The same axle serves twice in the nose of an underwater crawler: once as the hinge of a sprung arm, once for a cable roller.

All places are from the nose's middle plane.
- Four anodised aluminium cheeks, at 28 to 34.9 mm and 50.1 to 57 mm on both sides, with 5.1 mm holes in line.
- As a hinge, it carries two plastic bushes of 5.08 mm bore, centred at 42.5 mm. The arm pulls with up to 140 N in all.
- As a roller's axle, it carries a bore of 5.2 mm between the inner cheeks, and up to 50 N.
- Magnet housings begin at 62 mm on both sides, with the tracks beyond them. Each side comes off as a whole.
- It must come out on a dealer's bench without a press. Salt water, no grease.
- 300 a year.

One straight pin does both jobs. It is 4.97 mm in diameter, turned from ground 316 bar, which gives the plastic bushes a smooth track that resists salt water. It slides through all four cheeks by hand, once the magnets and track on one side are off. That holds only while the holes are clean: where salt water stands, 316 can pit under the bushes, and the aluminium corrodes against it wherever the anodising is worn, until the crust fills the 0.13 mm of play. So the nose is rinsed with fresh water after each dive, and the pin is drawn and wiped at every service.

The roller is the harder case, since the span is longer: 50 N in the middle of 56 mm gives 700 N·mm, or 58 N/mm². The arm's bushes sit between close cheeks and bend the pin less.

A head on one end would force the pin to go in from one side. Instead both ends have a groove 4 mm in diameter and 0.8 wide for a standard DIN 6799 clip, just outside the outer cheeks, where no bending reaches. The pin ends 58.9 mm from the middle, 3.1 short of the magnet housings.

CAD program (CadQuery, mm):

```python
"""Pivot axle."""

import cadquery as cq

LEAD = 0.3  # lead-in chamfers
NOSE_X = (28, 57)


def groove(inner_d, outer_d, z, width):
    """A turned groove between two diameters, from z upward."""
    return (
        cq.Workplane("XY", origin=(0, 0, z))
        .circle(outer_d / 2)
        .circle(inner_d / 2)
        .extrude(width)
    )


end = NOSE_X[1] + 0.1
axle = (
    cq.Workplane("XY")
    .circle(4.97 / 2)
    .extrude(end + 1.8, both=True)
    .faces("<Z or >Z")
    .edges()
    .chamfer(LEAD)
)
for z in (end, -end - 0.8):
    axle = axle.cut(groove(4, 6, z, 0.8))  # DIN 6799

result = axle
```
